Two of these pieces work back to back in the slip clutch of a toy robot's wheel, 80,000 a year in all, each sliding outward in a greased acetal tunnel 2.02 mm wide and 2.62 mm high that crosses the output axis. Round them turns an acetal drum of 6.8 mm bore with eight notches 0.45 mm deep, whose flanks lie 40 degrees to the circumference; at about 39 mN m, either way, both must ride out. Between them is a spring 1.8 mm across, of 0.32 mm wire, 4.0 mm long when they are seated and pushing with 7 N at most, and the drum is slid over the sprung pieces along the axis during assembly.

At slip each nose takes 39 / (2 x 3.6) = 5.4 N sideways, which tries to cock the pawl in its tunnel. If it ended at the spring, 2 mm from the axis, only about 1.2 mm of straight side would guide it. I add a tail 0.65 mm thick that runs beside the spring to 0.5 mm from the axis. That gives 2.7 mm of guide on a width of 1.9 mm. The two tails are 1.0 mm apart when seated and still don't meet when both pawls ride out.

The nose reaches 3.8 mm from the axis. Its flanks match the notches and are alike on both sides, and its corners are rounded to 0.4 mm so that they ride over without digging in. A 45 degree ramp, 0.8 mm high, under the nose lets the drum push the pawl in as it slides on.

Nylon runs well against acetal. The piece is injection moulded, with a gate 0.5 mm across in the middle of the spring's seat, where the coil, 1.16 mm clear inside, goes round its stub. The tail's end won't do: each pawl moves in by 0.4 mm at slip, which leaves 0.2 mm between the tails, and two stubs there could meet and lock the clutch.

The model, in FreeCAD:

```python
"""Pawl. Its tail runs under the spring; the ramp under its nose lets the drum slide on."""

import math
import FreeCAD as App
import Part
from FreeCAD import Vector

FIT = 0.05
DRUM_BORE = 6.8
NOTCH_DEPTH = 0.45
NOSE_FLAT = 0.6
NOSE_FLANK = 40
NOSE_R = 0.4
PAWL_W = 1.9
PAWL_H = 2.5
PAWL_TAIL_X = 0.5
PAWL_TAIL_T = 0.65
PAWL_LEAD = 0.8
SPRING_FITTED = 4
NOSE_X = DRUM_BORE / 2 + NOTCH_DEPTH - FIT


def prism(points, direction):
    """The closed polygon through the points, extruded along direction."""
    return Part.Face(Part.makePolygon(points + points[:1])).extrude(direction)


def nose():
    """A pawl at its full height as it sits in a notch, pointing along X."""
    run = 1 / math.tan(math.radians(NOSE_FLANK))
    shoulder, half = NOSE_X - (PAWL_W - NOSE_FLAT) / 2 / run, NOSE_FLAT / 2
    outline = [(PAWL_TAIL_X, -PAWL_W / 2), (shoulder, -PAWL_W / 2), (NOSE_X, -half), (NOSE_X, half),
               (shoulder, PAWL_W / 2), (PAWL_TAIL_X, PAWL_W / 2)]
    body = prism([Vector(x, y, -PAWL_H / 2) for x, y in outline], Vector(0, 0, PAWL_H))
    # the two upright edges at the tip
    tip = [e for e in body.Edges if e.CenterOfMass.x > NOSE_X - 0.01 and abs(e.CenterOfMass.z) < 0.01]
    return body.makeFillet(NOSE_R, tip)


low, tail_top, back = -PAWL_H / 2, PAWL_TAIL_T - PAWL_H / 2, SPRING_FITTED / 2
side = [(0, low), (NOSE_X - PAWL_LEAD, low), (NOSE_X + PAWL_LEAD, low + 2 * PAWL_LEAD),
        (NOSE_X + PAWL_LEAD, PAWL_H), (back, PAWL_H), (back, tail_top), (0, tail_top)]
profile = prism([Vector(x, -PAWL_W, z) for x, z in side], Vector(0, 2 * PAWL_W, 0))

result = nose().common(profile).removeSplitter()
Part.show(result)
```
